- Closes the joint between a robot's flat base and the column that rises from it, leaning back by 8.5 degrees.
- Below: base covers with a level top 175 mm above the floor and a 150 x 104 mm opening, 150 mm across the robot. Its middle lies 58 mm behind the line where the plane of the column's side seams meets the floor. The covers slide out level for service while the collar stays.
- Above: the column's shells end 215 mm up the column from that line on the floor, square to the column. There they are 270 mm wide, and reach 48 mm ahead of their side seams and 88 mm behind. Walls are 2.35 mm in front and 2.8 mm behind.
- Inside: two posts with outer faces at x = ±55, from 8 to 48 mm behind the seams. Each outer face has two slots for M5 nuts, 18 and 38 mm behind the seams.
- It goes on from above, over the bare posts.
- Load: its own weight and daily wiping. It is in full view.
- 60 a year.

The collar joins a level plane to a tilted outline, so its height changes all the way round. Printing in PA12 makes that shape with its inner lugs in one piece; it is then filled and painted white.

It cannot rest on the base covers, because they must slide out. It hangs on the posts by two lugs, 4.3 mm thick, with four M5 screws 229 mm up the column, where the shells hide them. That leaves a 0.6 mm gap above the covers, and another below the shells.

The skin follows the column's outline at the top and flares by 12 mm at the foot; it is 3 mm thick there and nearly 6 mm under the shells. A lip 2.5 mm thick rises 7 mm behind the shells' edges, so no one sees through the upper gap. The floor repeats the 150 x 104 mm opening for the posts and cables.

The part in build123d (millimetres):

```python
"""Foot collar. Hangs on the masts by two lugs, clear of the base covers."""

import math
from build123d import *

ON_BASE = (Align.CENTER, Align.CENTER, Align.MIN)
BELOW = (Align.CENTER, Align.CENTER, Align.MAX)
CLEAR = {3: 3.4, 4: 4.5, 5: 5.5, 6: 6.6}  # clearance holes, ISO 273 medium


def sin(degrees):
    return math.sin(math.radians(degrees))


def cos(degrees):
    return math.cos(math.radians(degrees))


def tan(degrees):
    return math.tan(math.radians(degrees))


def polar(radius, degrees):
    return radius * cos(degrees), radius * sin(degrees)


LEAN = 8.5  # the column leans back
SEAM_AT_FLOOR = -91  # y where the plane of the column's side seams meets the floor
COLUMN = Location((0, SEAM_AT_FLOOR, 0), (90 - LEAN, 0, 0))  # x across, y up the column, z forward of the seams
SHELL_FOOT, SHELL_TOP = 215, 848
SHELL_HALF_WIDTH = (135, 84.5)  # at the foot, at the top
FRONT_DEPTH = (48, 24)
FRONT_CORNER = (28, 15)
FRONT_DRAFT = 4
REAR_DEPTH, REAR_CORNER, REAR_DRAFT, REAR_WALL = 88, 32, 20, 2.8
SEAM_GAP = 0.6
MAST = (20, 40)
MAST_X = 45
MAST_FRONT = -8
MAST_REAR, MAST_SIDE = MAST_FRONT - MAST[1], MAST_X + MAST[0] / 2
SIDE_SLOTS = (MAST_FRONT - 10, MAST_REAR + 10)
COVER_TOP = 175
COVER_OPENING = (150, 104, 16)
COVER_OPENING_Y = -33
COLLAR_ROWS = [(0, 12), (0.2, 7.5), (0.55, 2.7), (1, 0)]  # share of its height, flare
COLLAR_FOOT, COLLAR_SCREW_AT, COLLAR_LUG_T = COVER_TOP + SEAM_GAP, 229, 4.3


def flip(point):
    return Vector(-point.X, point.Y)


def along_column(pair, height):
    """A size that runs evenly from the shells' foot to their top."""
    return pair[0] + (pair[1] - pair[0]) * (height - SHELL_FOOT) / (SHELL_TOP - SHELL_FOOT)


def across_column(height):
    """The plane across the column: x across, y forward."""
    return Plane((0, height, 0), x_dir=(1, 0, 0), z_dir=(0, -1, 0))


def front_outline(half, depth, corner, inset=0.0):
    """The chest: a wide crown between two side arcs, from the right seam to the left one."""
    centre = Vector(half - corner * cos(FRONT_DRAFT), -corner * sin(FRONT_DRAFT))
    rise = depth - centre.Y
    crown = (centre.X**2 + rise**2 - corner**2) / (2 * (rise - corner))
    blend = math.degrees(math.atan2(centre.Y - depth + crown, centre.X))
    rim, side, joint = (centre + Vector(polar(corner - inset, a)) for a in (FRONT_DRAFT, (FRONT_DRAFT + blend) / 2, blend))
    return [Edge.make_three_point_arc(rim, side, joint), Edge.make_three_point_arc(joint, (0, depth - inset), flip(joint)),
            Edge.make_three_point_arc(flip(joint), flip(side), flip(rim))]


def rear_outline(half, depth, draft, corner, skirt=0.0):
    """The back: two sloping sides, two round corners and a flat spine, from the left seam to the right one."""
    centre = Vector(half - (depth - corner) * tan(draft) - corner / cos(draft), corner - depth)
    side, bend, spine = (centre + Vector(polar(corner, -a)) for a in (draft, 45 + draft / 2, 90))
    rim = Vector(half + skirt * tan(draft), skirt)
    return [Edge.make_line(flip(rim), flip(side)), Edge.make_three_point_arc(flip(side), flip(bend), flip(spine)), Edge.make_line(flip(spine), spine),
            Edge.make_three_point_arc(spine, bend, side), Edge.make_line(side, rim)]


def column_outline(height, grow):
    """Both shells' outline at a height, grown all round."""
    half, depth, corner = (along_column(pair, height) + grow for pair in (SHELL_HALF_WIDTH, FRONT_DEPTH, FRONT_CORNER))
    return Wire(front_outline(half, depth, corner) + rear_outline(half, REAR_DEPTH + grow, REAR_DRAFT, REAR_CORNER + grow))


def cut_holes(places, diameter, depth):
    """Flat-bottomed holes that run into the work along each place's -z."""
    with Locations(*places):
        Cylinder(diameter / 2, depth, align=BELOW, mode=Mode.SUBTRACT)


def on_column(x, height, depth):
    return (COLUMN * Location((x, height, depth))).position


def within(frames, *places):
    """Every place in every frame."""
    return [frame * at for frame in (frames if isinstance(frames, list) else [frames]) for group in places for at in group]


def in_side_slots(heights, x):
    """On the masts' outer sides, with x along the slots."""
    return [COLUMN * Plane((side * x, s, d), x_dir=(0, 1, 0), z_dir=(side, 0, 0)).location for side in (-1, 1) for s in heights for d in SIDE_SLOTS]


def collar_body(inset=0.0):
    """Flares from the column's outline down to the cover's level top."""
    foot, top = COLLAR_FOOT / cos(LEAN), SHELL_FOOT - SEAM_GAP
    wires = []
    for share, flare in COLLAR_ROWS:
        height, lean = foot + (top - foot) * share, LEAN * share
        plane = Plane(on_column(0, height, 0), x_dir=(1, 0, 0), z_dir=(0, -sin(lean), -cos(lean)))
        wires.append(plane * column_outline(height, flare - inset * (1 + share)))
    return Solid.make_loft(wires)


MAST_MIDDLE = MAST_FRONT - MAST[1] / 2

wall, lip, top = 3, 7, SHELL_FOOT - SEAM_GAP
sleeve = lambda grow, foot, head: COLUMN * Solid.make_loft([across_column(s) * column_outline(s, grow) for s in (foot, head)], ruled=True)
beside_masts = lambda wide: within(COLUMN, [Location((side * (MAST_SIDE + 0.2 + wide / 2), top - wall, MAST_MIDDLE), (-90, 0, 0)) for side in (-1, 1)])
with BuildPart() as collar:
    add(collar_body())
    add(collar_body(wall).split(Plane.XY.offset(COLLAR_FOOT + wall)).split(Plane(COLUMN * Location((0, top - wall, 0), (90, 0, 0)))), mode=Mode.SUBTRACT)
    add(sleeve(-REAR_WALL - 1.2, top - 1, top + lip))  # a lip behind the shells' edges
    add(sleeve(-REAR_WALL - 3.7, top - wall - 1, top + lip + 1), mode=Mode.SUBTRACT)
    with BuildSketch(Plane.XY.offset(COLLAR_FOOT)):
        with Locations((0, COVER_OPENING_Y)):
            RectangleRounded(*COVER_OPENING)
    extrude(amount=wall + 1, mode=Mode.SUBTRACT)
    with BuildPart():
        with Locations(*beside_masts(COLLAR_LUG_T)):
            Box(COLLAR_LUG_T, MAST[1] - 4, COLLAR_SCREW_AT + 7 - top + wall, align=ON_BASE)
        with Locations(*beside_masts(80)):
            Box(80, MAST[1] - 4, 2 * wall, align=ON_BASE)
        add(sleeve(-REAR_WALL - 2, top - wall - 1, COLLAR_SCREW_AT + 8), mode=Mode.INTERSECT)
    cut_holes(in_side_slots([COLLAR_SCREW_AT], MAST_SIDE + 2 * COLLAR_LUG_T), CLEAR[5], 2 * COLLAR_LUG_T)

result = collar.part
```
